We need a bolt that clamps a hi-hat clutch to its pull rod; 10,000 a year, handled with sweaty hands. The rod, 6 to 7 mm in diameter, crosses the bolt's axis at right angles, and that crossing is the datum. The rod runs in a 7.3 mm bore of a cast body. The bolt has to pull the rod sideways against this bore with 2,000 N.

The body has a pocket across the rod, 11.4 mm wide and 8.3 mm high (along the rod) at its floor, which lies 8 mm from the datum on the nut's side. The pocket widens toward its open mouth, 9 mm out on the other side. From the floor a 6.6 mm hole leads out to a washer whose outer face is at 13.9 mm. There a hand nut with M6 thread 18.5 mm deep, in a blind hole of 21 mm, does the pulling. The bolt must not turn with the nut, and the rod is pushed through blind.

The rod passes through an eye in the bolt's head, so pulling the bolt pinches the rod against the body. The eye is a block 11 mm wide, 8 mm high and 12 mm long. Its flat sides have 0.2 mm of play each way across the pocket, which stops it turning.

The 7.3 mm cross hole lines up with the body's bore. A 7 mm rod is gripped after 0.3 mm of draw and a 6 mm rod after 1.3 mm; the pocket allows 2 mm. Beside the hole stand two webs of 1.85 x 8 mm, about 27 mm² together after their rounded corners, so 2,000 N gives about 74 MPa. Countersinks of 8.3 mm at both mouths lead the rod in.

The M6 shank ends 26 mm from the rod's axis, 12 to 14 mm inside the nut. Cold heading with a rolled thread suits the shape; the boron steel 23MnB4 is hardened and nickel-plated.

The part in FreeCAD (millimetres):

```python
"""Clamp bolt."""

import FreeCAD as App
import Part
from FreeCAD import Vector

ROD_BORE = 7.3  # for the 6 to 7 mm pull rod of a hi-hat stand
CLAMP_D = 6
CLAMP_L = 20
EYE_L = 12
EYE_W = 11
EYE_T = 8
EYE_R = 1.5
EYE_MOUTH = 8.3  # countersunk to lead the rod in

clamp = Part.makeCylinder(CLAMP_D / 2, EYE_L / 2 + CLAMP_L)
tip = [e for e in clamp.Edges if e.CenterOfMass.z > CLAMP_L]
clamp = clamp.makeChamfer(0.5, tip)

eye = Part.makeBox(EYE_W, EYE_T, EYE_L, Vector(-EYE_W / 2, -EYE_T / 2, -EYE_L / 2))
upright = [e for e in eye.Edges if abs(e.tangentAt(e.FirstParameter).z) > 0.9]
bolt = eye.makeFillet(EYE_R, upright).fuse(clamp)

for side in (1, -1):
    start = Vector(0, side * EYE_T / 2, 0)
    inward = Vector(0, -side, 0)
    bore = Part.makeCylinder(ROD_BORE / 2, EYE_T / 2, start, inward)
    mouth = Part.makeCone(
        EYE_MOUTH / 2, ROD_BORE / 2, (EYE_MOUTH - ROD_BORE) / 2, start, inward
    )
    bolt = bolt.cut(bore).cut(mouth)

result = bolt
Part.show(result)
```
